The underbody of a floor-cleaning robot carries all its units over damp, gritty floors, and takes 100 N from a hand on the front edge; 200,000 are needed a year. From the body's centre on the floor (front -y, points as x/y) it meets the shell's rim, radius 125 at z 18, and six shell bosses at radius 114, every 60° from +x, z 48; a drive plate at z 31, screwed at radius 36 round 0/-75 (15°, 135°, 255°), over a carrier of radius 27.6; brush drives on ±79.5/-56.5, screwed at z 24.5 at 68.5/-69.5, 107.5/-23.5, -78.1/-73.5 and -83/-13.4; and a fan at z 32.5, on -14/83, -39/27, 38/18 and 47.5/85. It also holds 30 x 10 wheels on 2 mm pins at ±65/55, z 15; an 18.6 x 67 cell along y at 88/31.5, z 21.1, strapped at z 33.1, x 74 and 102; a board at z 23, on -27.2/108 and -8.8/108; a nozzle at z 9, on 0/-13 and ±21/-13; an air slot at 0/-25, 54 x 6.4 at the nozzle and 40 x 6 at z 19; and sprung mop posts at ±28/85. Under the brush drives, whose 10.4 mm collars pass through the floor, turn brush hubs with arms of radius 15, up to z 14.3. The leads of the fan, the board and the cell run along y at x -41, -50 and 67, and must be held there.

So many seats at fixed heights, 200,000 times a year, call for one injection moulding in ABS.

- **Walls:** 1.6 mm in the floor and round the pockets. Each pocket sunk from below has its own wall behind it, so the well, the wheel pockets and the brush recesses also stiffen the floor.
- **Posts:** they rise to the heights asked. Those tall enough are cored 3.4 mm from below, which keeps thick plastic out of their feet. Spigots of 4.2 mm locate the fan and the brush drives.
- **Shell screws:** they pass up six tubes of 6.6 mm bore, so no screw shows from above.
- **Wheel pins:** the lower half of each seat is formed from above and the upper half from below. The mould needs no slide.
- **Cell:** two saddles carry it, and gusseted stops hold its ends.
- **Rim:** a ledge at z 18 takes the shell's load, and a tongue 3 mm high keeps the shell's wall from being pushed in.

The model, in build123d:

```python
"""Base."""

from functools import cache
from math import atan2, cos, degrees, hypot, radians, sin, tan
from build123d import *

WALL = 1.8
BASE_WALL = 1.6
CASE_WALL = 1.5  # gearboxes, fan and carrier
DRAFT = 1
CORE_DRAFT = 0.6  # bores, posts and ribs
PLAY = 0.2  # on the diameter of a moulded bearing
PILOT_D, PILOT_DEPTH, CLEAR_D = 2.1, 8.5, 2.9
BOSS_D, POST_D, POST_CORE_D = 5.5, 6.2, 3.4
SPIGOT_D, SPIGOT_H = 4.2, 1.2
BODY_R, RIM_Z, TOP_Z = 125, 18, 62
DECK_Z = 58
SHELL_SCREW_R, SHELL_SCREWS, TOWER_Z, TOWER_BORE = 114, 6, 48, 6.6
FLOOR_Z, FLOOR_R, LEDGE_R = 9, 115, 124.2
TONGUE_H, TONGUE_GAP = 3, 0.7  # inside the shell's rim
CLIP_X, CHARGE_CLIP_X, CLIP_YS = -41, -50, (-30, -10)  # forks for the leads of fan and charging socket
CELL_CLIP_X, CELL_CLIP_YS = 67, (-28, -18)  # forks for the cell's leads
RIB_Z, RIB_T, RIB_YS = 22, 1.25, (43, 65)  # two ribs tie fan posts to the wheel pockets, and one joins the pockets
SLOT_Y, SLOT_L, SLOT_W = -25, 40, 6  # the throat
INTAKE_L = 54
INTAKE_W = 6.4
FUNNEL_Z = 16
MOUTH_SCREW_Y = -13
MOUTH_SCREW_PITCH = 21
MOP_T = 3
MOP_PLATE_T = 1.2
TAPE_T = 2.5
TAPE_X = 28
TAPE_Y = 85
MOP_SEAT_Z = MOP_T + TAPE_T + MOP_PLATE_T
MOP_RISE, MOP_DROP = FLOOR_Z - MOP_SEAT_Z, 1.5
SPRING_D = 6.8
SPRING_L = 11
MOP_POST_D = 5.4
MOP_POST_Z = MOP_SEAT_Z + SPRING_L + BASE_WALL + MOP_DROP
MOP_CUP_D = 10.2
MOP_CUP_H = 5
MOP_CUP_PLAY = 0.4
MOP_CUP_Z = MOP_SEAT_Z + MOP_CUP_H
WELL_Z = 19
SEAL_GAP = 2.7
FAN_Y = 45
FAN_SPLIT_Z = 34
FAN_SCREWS = ((-14, 38), (-39, -18), (38, -27), (47.5, 40))
SWIVEL_Y, DRIVE_WELL_R, DRIVE_SCREW_R, DRIVE_SCREW_ANGLES = -75, 29, 36, (15, 135, 255)
PLATE_Z = 31
END_PLAY = 0.2
PIN_D = 2
WHEEL_R = 15
REAR_X, REAR_Y, REAR_W, REAR_PIN_L, POCKET_GAP = 65, 55, 10, 22, 2
BRUSH_X = 79.5
BRUSH_Y = -56.5
BRUSH_RECESS_R, BRUSH_RECESS_Z = 23.5, 15
BRUSH_Z = 26
COLLAR_D = 10.4
BRUSH_SCREWS = ((13, -11), (-33, 28))
LEFT_BOX_ANGLE, RIGHT_BOX_ANGLE = -90, -45
CELL_D, CELL_L, CELL_X, CELL_Y, CELL_Z = 18.6, 67, 88, 31.5, 21.1
STRAP_SPAN = 28
SADDLE_PITCH = 44
STOP_W = 10
STOP_Z = 25
GUSSET_L = 8
STRAP_Z = CELL_Z + CELL_D / 2 + SEAL_GAP
USB_X = -18
USB_Y = 119
USB_Z = 23
CHARGE_SCREWS = ((-9.2, -11), (9.2, -11))
RIBBON_PITCH = 1.25
FORK_D = 1.8
FORK_GAP = 2.3
BRUSH_BOXES = (Pos(BRUSH_X, BRUSH_Y, BRUSH_Z) * Rot(Z=LEFT_BOX_ANGLE), Pos(-BRUSH_X, BRUSH_Y, BRUSH_Z) * Rot(Z=RIGHT_BOX_ANGLE))
CHARGE_BOARD_AT = Pos(USB_X, USB_Y, USB_Z)
DOWN = (Align.CENTER, Align.CENTER, Align.MAX)


def polar(radius, angle, x=0, y=0):
    return x + radius * cos(radians(angle)), y + radius * sin(radians(angle))


def spot(place, x, y, z=0):
    return tuple((place * Pos(x, y, z)).position)


TOWERS = [polar(SHELL_SCREW_R, k * 360 / SHELL_SCREWS) for k in range(SHELL_SCREWS)]
DRIVE_POSTS = [polar(DRIVE_SCREW_R, a, 0, SWIVEL_Y) for a in DRIVE_SCREW_ANGLES]
BRUSH_POSTS = [spot(box, *p)[:2] for box in BRUSH_BOXES for p in BRUSH_SCREWS]
FAN_POSTS = [(x, FAN_Y + y) for x, y in FAN_SCREWS]
STRAP_POSTS = [(CELL_X + s * STRAP_SPAN / 2, CELL_Y) for s in (-1, 1)]
CHARGE_POSTS = [spot(CHARGE_BOARD_AT, *p)[:2] for p in CHARGE_SCREWS]
MOP_POSTS = [(s * TAPE_X, TAPE_Y) for s in (1, -1)]
MOUTH_SCREWS = [(k * MOUTH_SCREW_PITCH, MOUTH_SCREW_Y) for k in (-1, 0, 1)]
TALL_POSTS = [(p, PLATE_Z) for p in DRIVE_POSTS] + [(p, FAN_SPLIT_Z - CASE_WALL) for p in FAN_POSTS]
TALL_POSTS += [(p, STRAP_Z) for p in STRAP_POSTS] + [(p, BRUSH_Z - CASE_WALL) for p in BRUSH_POSTS[1::2]] + [(p, USB_Z) for p in CHARGE_POSTS]


def drafted(outline, start, end, angle=DRAFT):
    """The outline at height start, narrowing by the draft angle toward height end."""
    face = outline.face()
    solid = Solid.extrude_taper(face if face.normal_at().Z > 0 else -face, (0, 0, abs(end - start)), angle)
    return (solid if end > start else solid.mirror(Plane.XY)).moved(Pos(0, 0, start))


def rod(at, d, start, end, angle=0):
    """A round post, pin or bore of diameter d at height start, narrowing toward height end."""
    plane, high = Plane((*at, start), z_dir=(0, 0, 1 if end > start else -1)), abs(end - start)
    return Solid.make_cone(d / 2, d / 2 - high * tan(radians(angle)), high, plane) if angle else Solid.make_cylinder(d / 2, high, plane)


def post(at, d, top, foot):
    """A drafted post of diameter d at its free end."""
    return rod(at, d, top, foot, -CORE_DRAFT)


def pilot(at, start, end):
    """The cored hole that a tapping screw cuts its thread in."""
    return rod(at, PILOT_D + 0.05, start, end, CORE_DRAFT)


def rectangle(length, width, corner=0, at=(0, 0)):
    with BuildSketch() as outline:
        with Locations(at):
            RectangleRounded(length, width, corner) if corner else Rectangle(length, width)
    return outline.sketch


def fork(at, top, foot, angle=0, gap=FORK_GAP):
    return [post(polar(side * (gap + FORK_D) / 2, angle, *at), FORK_D, top, foot) for side in (-1, 1)]


def ear(at, toward, width, start, end, angle=0):
    """A flat lug or a rib that reaches from at into the wall at toward."""
    with BuildPart() as lug:
        with BuildSketch(Plane.XY.offset(start)):
            with Locations(((at[0] + toward[0]) / 2, (at[1] + toward[1]) / 2)):
                run = (toward[0] - at[0], toward[1] - at[1])
                SlotCenterToCenter(hypot(*run), width, rotation=degrees(atan2(run[1], run[0])))
        extrude(amount=end - start, taper=angle)
    return lug.part


def turned(profile, corners=()):
    """A profile of (radius, z) revolved about z; corners lists (index, fillet radius)."""
    with BuildPart() as body:
        with BuildSketch(Plane.XZ) as section:
            Polygon(*profile, align=None)
            for k, radius in corners:
                fillet(section.vertices().sort_by_distance((*profile[k], 0))[0], radius)
        revolve(axis=Axis.Z)
    return body.part


def cross_rod(d, x0, x1, y=0, z=0):
    return Solid.make_cylinder(d / 2, x1 - x0, Plane((x0, y, z), z_dir=(1, 0, 0)))


def slot_plan(grow):
    return rectangle(SLOT_L + 2 * grow, SLOT_W + 2 * grow, 2.5 + grow, (0, SLOT_Y))


def base_bowl(inset):
    """The outside of the base, or its inside at an inset, carried on upward round the posts."""
    tongue, top = BODY_R - WALL - TONGUE_GAP, RIM_Z + TONGUE_H
    if inset:
        rim = [(tongue - 1.4, RIM_Z - 0.4), (tongue - 0.7, TOP_Z), (0, TOP_Z)]
    else:
        rim = [(LEDGE_R, RIM_Z - 0.6), (LEDGE_R, RIM_Z), (tongue, RIM_Z), (tongue - 0.05, top), (tongue - 2.5, top), (tongue - 2.5, DECK_Z), (0, DECK_Z)]
    return turned([(0, FLOOR_Z + inset), (FLOOR_R - 0.4 * inset, FLOOR_Z + inset), *rim])


def wheel_pocket(x, grow):
    reach = WHEEL_R + POCKET_GAP + grow
    with BuildPart() as pocket:
        add(cross_rod(2 * reach + 0.6, x - REAR_W, x + REAR_W, REAR_Y, WHEEL_R))
        with Locations((x, REAR_Y, WHEEL_R)):
            Box(2 * REAR_W, 2 * reach + 4, WHEEL_R, align=DOWN)
        add(drafted(rectangle(REAR_W + 2.6 + 2 * grow, 2 * reach, 2 + grow, (x, REAR_Y)), FLOOR_Z - 1, TOWER_Z), mode=Mode.INTERSECT)
    return pocket.part


def intake_plan(grow):
    return rectangle(INTAKE_L + 2 * grow, INTAKE_W + 2 * grow, 2.5 + grow, (0, SLOT_Y))


def funnel(grow):
    """It narrows from the intake to the throat."""
    with BuildPart() as passage:
        for z, plan in ((FLOOR_Z, intake_plan(grow)), (FUNNEL_Z + 0.6 * grow, slot_plan(grow + 0.05)), (WELL_Z, slot_plan(grow))):
            with BuildSketch(Plane.XY.offset(z)):
                add(plan)
        loft(ruled=True)
    return passage.part


def mop_pocket(at, grow):
    """The guide of a cup of the mop plate, and above it the seat of its spring."""
    guide = rod(at, MOP_CUP_D + MOP_CUP_PLAY + 2 * grow, MOP_SEAT_Z, MOP_CUP_Z + MOP_RISE + END_PLAY + grow, DRAFT)
    return guide + rod(at, SPRING_D + 1.2 + 2 * grow, FLOOR_Z - 1, MOP_SEAT_Z + SPRING_L + grow, DRAFT)


def base_pockets(grow):
    """All that is sunk into the base from below."""
    return [
        *[rod((s * BRUSH_X, BRUSH_Y), 2 * (BRUSH_RECESS_R + grow), FLOOR_Z - 1, BRUSH_RECESS_Z + grow, 20) for s in (-1, 1)],
        *[wheel_pocket(s * REAR_X, grow) for s in (-1, 1)],
        *[rod(p, TOWER_BORE + 2 * grow, FLOOR_Z - 1, TOWER_Z - BASE_WALL + grow, CORE_DRAFT) for p in TOWERS],
        *[mop_pocket(p, grow) for p in MOP_POSTS],
        rod((0, SWIVEL_Y), 2 * (DRIVE_WELL_R + grow), FLOOR_Z, PLATE_Z, DRAFT),
        funnel(grow),
    ]


def base_cores():
    """Pins from below: they core out the tall posts, and form the mouth's pilots and the upper half seats of the wheel pins."""
    seat, width = PIN_D + PLAY, REAR_W + 6.4
    cores = [rod(p, POST_CORE_D, FLOOR_Z - 1, top - PILOT_DEPTH - 1.2, CORE_DRAFT) for p, top in TALL_POSTS]
    cores += [pilot(p, FLOOR_Z, FLOOR_Z + 6.2) for p in MOUTH_SCREWS]
    for x in (-REAR_X, REAR_X):
        with BuildPart() as blade:
            with BuildSketch(Plane.YZ.offset(x)):
                with BuildLine():
                    Polyline((REAR_Y - seat / 2, WHEEL_R), (REAR_Y - seat / 2 - 0.12, FLOOR_Z - 1), (REAR_Y + seat / 2 + 0.12, FLOOR_Z - 1), (REAR_Y + seat / 2, WHEEL_R))
                    ThreePointArc((REAR_Y + seat / 2, WHEEL_R), (REAR_Y, WHEEL_R + seat / 2), (REAR_Y - seat / 2, WHEEL_R))
                make_face()
            extrude(amount=REAR_W, both=True)
            add(drafted(rectangle(width + 0.2, 6, at=(x, REAR_Y)), FLOOR_Z - 1, WHEEL_R + 3), mode=Mode.INTERSECT)
        cores.append(blade.part)
    return cores


def cell_cradle():
    """Two saddles, and an end stop with two gussets at each end."""
    end = CELL_L / 2 + 0.2
    with BuildPart() as stop:
        with BuildSketch(Plane.YZ):
            Polygon((end + 0.7, FLOOR_Z), (end + 1.4 + GUSSET_L, FLOOR_Z), (end + 1.4 + GUSSET_L, FLOOR_Z + 2.5), (end + 0.7, STOP_Z - 0.5), align=None)
        extrude(amount=STOP_W, both=True)
        add([drafted(rectangle(1.4, 3 * GUSSET_L, at=(s * (STOP_W / 2 - 1.2), end)), FLOOR_Z, STOP_Z, CORE_DRAFT) for s in (-1, 1)], mode=Mode.INTERSECT)
        add(drafted(rectangle(STOP_W, 1.5, at=(0, end + 0.75)), FLOOR_Z, STOP_Z, CORE_DRAFT))
    with BuildPart() as cradle:
        add([drafted(rectangle(CELL_D + 3.4, 1.4, at=(0, s * SADDLE_PITCH / 2)), FLOOR_Z, CELL_Z - 1, CORE_DRAFT) for s in (-1, 1)])
        with Locations((0, 0, CELL_Z)):
            Cylinder(CELL_D / 2, CELL_L, rotation=(90, 0, 0), mode=Mode.SUBTRACT)
        with PolarLocations(0, 2):
            add(stop.part)
    return cradle.part.moved(Pos(CELL_X, CELL_Y))


@cache
def make_base():
    foot, inside_z = FLOOR_Z - 1, FLOOR_Z + BASE_WALL
    spigoted = [(p, BRUSH_Z - CASE_WALL) for p in BRUSH_POSTS] + [(p, FAN_SPLIT_Z - CASE_WALL) for p in FAN_POSTS]
    plain = [(p, PLATE_Z) for p in DRIVE_POSTS] + [(p, STRAP_Z) for p in STRAP_POSTS] + [(p, USB_Z) for p in CHARGE_POSTS]
    with BuildPart() as inside:
        add(base_bowl(BASE_WALL))
        add(base_pockets(BASE_WALL), mode=Mode.SUBTRACT)
        add([post(p, POST_D, top, foot) for p, top in spigoted + plain], mode=Mode.SUBTRACT)
        add([rod(p, SPIGOT_D, top, top + SPIGOT_H) for p, top in spigoted], mode=Mode.SUBTRACT)
        add([rod(p, BOSS_D + 2.9, TOWER_Z, TOWER_Z + SPIGOT_H) for p in TOWERS], mode=Mode.SUBTRACT)
        add([post(p, BOSS_D, FLOOR_Z + 7.4, foot) for p in MOUTH_SCREWS], mode=Mode.SUBTRACT)
        tie = drafted(rectangle(4, 1.5, at=(DRIVE_SCREW_R - 4.5, 0)), FLOOR_Z, PLATE_Z - 3, CORE_DRAFT)
        add([Pos(0, SWIVEL_Y) * Rot(Z=a) * tie for a in DRIVE_SCREW_ANGLES], mode=Mode.SUBTRACT)
        for x in (-REAR_X, REAR_X):  # lower half seats of the wheel pins
            lugs = drafted(rectangle(REAR_PIN_L + 0.6, 4.6, at=(x, REAR_Y)), FLOOR_Z, WHEEL_R)
            add(lugs - cross_rod(PIN_D + PLAY, x - REAR_PIN_L, x + REAR_PIN_L, REAR_Y, WHEEL_R), mode=Mode.SUBTRACT)
        add(cell_cradle(), mode=Mode.SUBTRACT)
        for x, gap in ((CLIP_X, FORK_GAP), (CHARGE_CLIP_X, FORK_GAP + RIBBON_PITCH)):
            add([prong for y in CLIP_YS for prong in fork((x, y), inside_z + 5, foot, gap=gap)], mode=Mode.SUBTRACT)
        add([prong for y in CELL_CLIP_YS for prong in fork((CELL_CLIP_X, y), STOP_Z, foot, gap=FORK_GAP - 1)], mode=Mode.SUBTRACT)
        ribs = [((-REAR_X, RIB_YS[1]), (REAR_X, RIB_YS[1])), (FAN_POSTS[1], (-REAR_X, RIB_YS[0])), (FAN_POSTS[2], (REAR_X, RIB_YS[0]))]
        add([ear(a, b, RIB_T, FLOOR_Z, RIB_Z, CORE_DRAFT) for a, b in ribs], mode=Mode.SUBTRACT)
    with BuildPart() as base:
        add(base_bowl(0))
        add(inside.part, mode=Mode.SUBTRACT)
        add(base_pockets(0), mode=Mode.SUBTRACT)
        add(base_cores(), mode=Mode.SUBTRACT)
        add([pilot(p, top + SPIGOT_H, top - PILOT_DEPTH + 0.4) for p, top in spigoted], mode=Mode.SUBTRACT)
        add([pilot(p, top, top - PILOT_DEPTH) for p, top in plain], mode=Mode.SUBTRACT)
        add([rod(p, CLEAR_D, TOWER_Z - BASE_WALL, TOWER_Z) + rod(p, BOSS_D + 0.4, TOWER_Z, TOWER_Z + SPIGOT_H, -8) for p in TOWERS], mode=Mode.SUBTRACT)
        add([rod((s * BRUSH_X, BRUSH_Y), COLLAR_D + 0.6, BRUSH_RECESS_Z, BRUSH_RECESS_Z + BASE_WALL) for s in (-1, 1)], mode=Mode.SUBTRACT)
        add([rod(p, MOP_POST_D + 0.6, MOP_SEAT_Z + SPRING_L, MOP_POST_Z) for p in MOP_POSTS], mode=Mode.SUBTRACT)
    return base.part


result = make_base()
```
